This part sits inside a robot's wrist, behind the gear that turns the tool. It holds the gear's input shaft, which a mitre gear drives.

Distances run along the tool's axis from the wrist's centre.

- Mitre gear: its back is at 20.5. It pushes sideways with about 80 N, centred at 8.4.
- Shaft: Ø8, in two 8 × 19 × 6 ball bearings. One starts at 20.5, the other ends at 35, against the shaft's collar.
- Wrist: a Ø24 bore up to 29.5, then Ø60.
- Gear's fixed ring: Ø60, from 37 to 43.5, held by twelve M3x16 screws on Ø54. Their heads must lie on the wrist's side. Two Ø3 pins on the same circle, midway between screws at 15° and 195°, centre the ring.
- The gear's flexing cup, about Ø43, opens toward this part at 37.

The shaft runs at up to 3,500 rpm in grease. Build quantity is 400 a year.

The shaft must run true to the gear's ring in little depth, so one turned piece of 6061-T6 holds both bearings and locates the ring.

Its neck is Ø23, half a millimetre clear of the wrist's bore all round. That leaves a 2 mm wall round the bearings. The gear overhangs them, so the nearer one sees 80 × 23.6 / 8.5 = 220 N, which is still light for that wall. A Ø16 shoulder, 2.5 mm wide, keeps the bearings apart and sets their centres 8.5 mm from each other. Both seats grip by 0.01 mm.

The flange is Ø59.97 and only 4 mm thick. With the 6.5 mm ring, that leaves 5.5 mm of each M3x16 screw for its thread. The heads stand in the wrist's wide bore behind the flange, clear of the Ø28 step at its root.

Screw holes have play and can't centre a gear, so two Ø3 reamed holes take the pins. A Ø45.5 recess, 1 mm deep, keeps the flange off the flexing cup.

The part in OpenSCAD (millimetres):

```openscad
// J6 cap.

$fn = 180;
eps = 0.01;

LEAD_IN = 0.5;
SLIP = 0.03;
SNUG = 0.01;
CLEAR_3 = 3.4;

// The strain wave component set. The ring seats on the cap.
CUP_6_RING = 60;
CUP_6_WIDTH = 6.5;
CUP_6_RING_BOLTS = [54, 12];  // bolt circle, count
CUP_6_SEAT = 43.5;
B698 = [8, 19, 6];  // bore, outside, width
MITRE_BACK = 20.5;

RING_6_TOP = CUP_6_SEAT - CUP_6_WIDTH;
CAP_6_BACK = RING_6_TOP - 4;
CAP_6_BEARING = 29;
CUP_6_ROOM = 45.5;
RING_PIN = 3;
RING_PIN_TURN = 15;

// Outside steps
neck_r = 23 / 2;
neck_top = CAP_6_BACK - 3;
collar_r = 28 / 2;
flange_r = (CUP_6_RING - SLIP) / 2;

// Inside steps
seat_r = (B698[1] - SNUG) / 2;
seat_top = MITRE_BACK + B698[2];
shoulder_r = 16 / 2;
shoulder_lead_in = 0.4;
room_r = CUP_6_ROOM / 2;
room_floor = RING_6_TOP - 1;
room_lead_in = 0.3;

// The places of a bolt circle.
module circle_of(d, count, start = 0) {
    for (k = [0 : count - 1])
        rotate([0, 0, start + 360 * k / count])
            translate([d / 2, 0, 0])
                children();
}

// A hole through the flange.
module flange_hole(d) {
    translate([0, 0, CAP_6_BACK - eps])
        cylinder(d = d, h = RING_6_TOP - CAP_6_BACK + 2 * eps);
}

// The turned piece, each standing edge broken by a lead-in.
module turned() {
    rotate_extrude()
        polygon([
            // outer side, upwards
            [neck_r - LEAD_IN, MITRE_BACK],
            [neck_r, MITRE_BACK + LEAD_IN],
            [neck_r, neck_top],
            [collar_r - LEAD_IN, neck_top],
            [collar_r, neck_top + LEAD_IN],
            [collar_r, CAP_6_BACK],
            [flange_r - LEAD_IN, CAP_6_BACK],
            [flange_r, CAP_6_BACK + LEAD_IN],
            [flange_r, RING_6_TOP - LEAD_IN],
            [flange_r - LEAD_IN, RING_6_TOP],
            // inner side, downwards
            [room_r + room_lead_in, RING_6_TOP],
            [room_r, RING_6_TOP - room_lead_in],
            [room_r, room_floor],
            [seat_r + LEAD_IN, room_floor],
            [seat_r, room_floor - LEAD_IN],
            [seat_r, CAP_6_BEARING],
            [shoulder_r + shoulder_lead_in, CAP_6_BEARING],
            [shoulder_r, CAP_6_BEARING - shoulder_lead_in],
            [shoulder_r, seat_top + shoulder_lead_in],
            [shoulder_r + shoulder_lead_in, seat_top],
            [seat_r, seat_top],
            [seat_r, MITRE_BACK + LEAD_IN],
            [seat_r + LEAD_IN, MITRE_BACK]
        ]);
}

difference() {
    turned();

    // ring screws
    circle_of(CUP_6_RING_BOLTS[0], CUP_6_RING_BOLTS[1])
        flange_hole(CLEAR_3);

    // dowels
    circle_of(CUP_6_RING_BOLTS[0], 2, start = RING_PIN_TURN)
        flange_hole(RING_PIN);
}
```
